- The piece lies along the top edge of an upright wall in a vehicle's body. It carries one side of a control console and the inner edge of a removable hood.
- Datum: x back from the vehicle's front face, y out from its centreline.
- Wall below: y 300 to 309.5, x 11 to 513, with a 12.7 mm cross wall behind it at the same height.
- Console foot above: reaches out to y 304, with 5.5 mm holes at y 296 and x 30, 85 and 492. Its central opening ends at y 270.
- Hood: its sheet lies on the same level from y 305 outward.
- A mast plate stands at x 526.
- Loads: half of a 15 kg console, and 500 N from someone leaning on it.
- The console must come off from above.
- Quantity: 80 a year.

Two things must rest at one level on a wall only 9.5 mm thick, so the rail is a flat strip wider than the wall. It spans y 270 to 333.5: 30 mm inward for the console foot and 24 mm outward for the hood's edge. It is 515 mm long, which also covers most of the cross wall and stops 2 mm short of the mast plate.

It is laser-cut from 12.7 mm S235 and welded to the wall. Strength asks for little here. The thickness gives three tapped M5 holes more than two diameters of thread, so the console unscrews from above without nuts.

The holes sit at y 296, with their edge 1.5 mm inside the wall's face. Drill and tap therefore run right through beside the wall, but 1.5 mm leaves no room for a weld bead. The rail is therefore welded along the wall's outer face, and any weld on the inner face stops 15 mm short of each hole.

The model, in build123d:

```python
"""Top rail."""

from build123d import *

SHEET = 1.9
T10 = 9.53
T13 = 12.7
T19 = 19.05
NOSE = SHEET + T10
MAST_X = 545
MOUNT_X = MAST_X - T19
RAIL_W, RAIL_Y = 63.5, 270  # top rails under the console
FOOT_SCREWS = [(x, y) for x in (30, 85, 492) for y in (-296, 296)]


def field(a0, a1, b0, b1, r=0, mode=Mode.ADD):
    with Locations(((a0 + a1) / 2, (b0 + b1) / 2)):
        RectangleRounded(abs(a1 - a0), abs(b1 - b0), r, mode=mode) if r else Rectangle(abs(a1 - a0), abs(b1 - b0), mode=mode)


def holes(d, points):
    with Locations(*points):
        Circle(d / 2, mode=Mode.SUBTRACT)


with BuildPart() as rail:
    with BuildSketch():
        field(NOSE - 2, MOUNT_X - 2, RAIL_Y, RAIL_Y + RAIL_W)
        holes(5, [p for p in FOOT_SCREWS if p[1] > 0])
    extrude(amount=T13)

result = rail.part
```
